- Grips a servo motor's signal cable and closes the opening through which it leaves the encoder cover.
- Datum: cable axis and the cover's rear face; x forward, y across, z up.
- Cable: 5 mm jacket, leaving rearward.
- Lower half, part of the cover: a half-round bed back to x -6.6, top at z 0, 15.4 mm wide, narrowing to 15.1 at the rear; pilot holes for 2 mm thread-forming screws at x -3.8, y ±5.4. A rib in the bed at x -3.8 leaves a radius of 2.2 mm.
- Opening: x 0 to 7, 10.4 mm wide, in a flat top at z 4.1. A foam pad from x 1.5 to 7.8, 12 mm wide, lies on a ledge 1 mm below that top, at the opening's sides and front, and stands 0.5 mm proud.
- A rubber seal in the opening stands 0.9 mm proud; its 6.8 mm collar lies behind x 0, 1.4 mm long.
- IP55 is wanted. 12,000 a year.

Gripping the cable and closing the opening are one closing motion, so one moulding with two screws does both. Glass-filled PBT keeps the lid stiff.

The rear half is a block with a half-round 5 mm channel. At x -3.8, directly between the screws, a rib 1.2 mm wide narrows the channel to 4.4 mm. Together with the rib below, it squeezes the jacket by 12 %, where the screws press hardest. A 6.4 mm seat at the front of the block closes on the rubber collar.

From there a lid 1.2 mm thick steps up and runs to x 8.1, just past the pad, and is 12.8 mm wide. It has no screw of its own at the front, so it relies on the stiff block behind and on a soft pad.

The screws stand on ears 2 mm thick, in open notches that a straight-pull mould can form. The outer faces have 1° of draft.

The part in CadQuery (millimetres):

```python
"""Lead clamp."""

import math
import cadquery as cq

CORNER_R = 0.8
SCREW_CLEAR = 2.3
COVER_DRAFT = 1
COVER_EDGE_R = 0.4
COVER_REAR = -61
OUTLET_W = 15.5
OUTLET_TOP = 18
OUTLET_REAR = -67.6
ENCODER_LEAD_D, ENCODER_LEAD_Y = 5, 13.9
CLAMP_W, CLAMP_FRONT, CLAMP_TOP, CLAMP_EAR_T = 12.8, -52.9, 19.2, 2
CLAMP_SCREW = (5.4, -64.8)
COLLAR_SEAT_D = 6.4
COLLAR_SEAT_L = 1.4
BITE_D, BITE_W = 4.4, 1.2  # a rib in saddle and clamp, between the screws, squeezes the lead by 12 %
NOTCH_R = 2.25
CLAMP_SCREWS = [(way * CLAMP_SCREW[0], CLAMP_SCREW[1]) for way in (-1, 1)]


def under_lid(reach=30):
    """What lies under the clamp's lid, in front of its drafted block."""
    lid = OUTLET_TOP - ENCODER_LEAD_Y
    return (
        cq.Workplane("XZ")
        .polyline([(-0.15, 0), (reach, 0), (reach, lid), (-0.05, lid)])
        .close()
        .extrude(reach, both=True)
    )


def clamp_hollows():
    lead = cq.Workplane("YZ").circle(ENCODER_LEAD_D / 2).extrude(OUTLET_REAR - COVER_REAR)
    collar = cq.Workplane("YZ").circle(COLLAR_SEAT_D / 2).extrude(-COLLAR_SEAT_L)
    bite = (
        cq.Workplane("YZ", origin=(CLAMP_SCREW[1] - COVER_REAR, 0, 0))
        .circle(COLLAR_SEAT_D / 2)
        .circle(BITE_D / 2)
        .extrude(BITE_W / 2, both=True)
    )
    holes = (
        cq.Workplane("XY")
        .pushPoints([(z - COVER_REAR, x) for x, z in CLAMP_SCREWS])
        .circle(SCREW_CLEAR / 2)
        .extrude(CLAMP_EAR_T)
    )
    return lead.union(collar).cut(bite).union(holes)


# Built lying as it is fitted: X along the shaft from the cover's rear face, Z up from the lead's axis
rear, front, top = OUTLET_REAR - COVER_REAR, CLAMP_FRONT - COVER_REAR, CLAMP_TOP - ENCODER_LEAD_Y
screws = [(z - COVER_REAR, x) for x, z in CLAMP_SCREWS]

plan = cq.Sketch().rect(front - rear, CLAMP_W).vertices(">X").fillet(CORNER_R).reset()
hood = (
    cq.Workplane("XY", origin=((rear + front) / 2, 0, 0))
    .placeSketch(plan)
    .extrude(top, taper=COVER_DRAFT)
    .faces(">Z")
    .edges()
    .fillet(COVER_EDGE_R)
)

clamp = (
    cq.Workplane("XY", origin=((rear + 1) / 2, 0, 0))
    .rect(1 - rear, OUTLET_W - 0.3)
    .extrude(CLAMP_EAR_T, taper=COVER_DRAFT)
    .union(hood)
    .cut(under_lid())
)

# The notches over the ears widen upwards by the draft
spread = top * math.tan(math.radians(COVER_DRAFT))
notch_foot = cq.Sketch().rect(4 * NOTCH_R, 4 * NOTCH_R).vertices().fillet(NOTCH_R).reset()
notch_head = (
    cq.Sketch()
    .rect(4 * NOTCH_R + 2 * spread, 4 * NOTCH_R + 2 * spread)
    .vertices()
    .fillet(NOTCH_R + spread)
    .reset()
)
for x, y in screws:
    notch = (
        cq.Workplane("XY", origin=(x - NOTCH_R, y + math.copysign(NOTCH_R, y), CLAMP_EAR_T))
        .placeSketch(notch_foot, notch_head.moved(cq.Location(cq.Vector(0, 0, top))))
        .loft()
    )
    clamp = clamp.cut(notch)

result = clamp.cut(clamp_hollows())
```
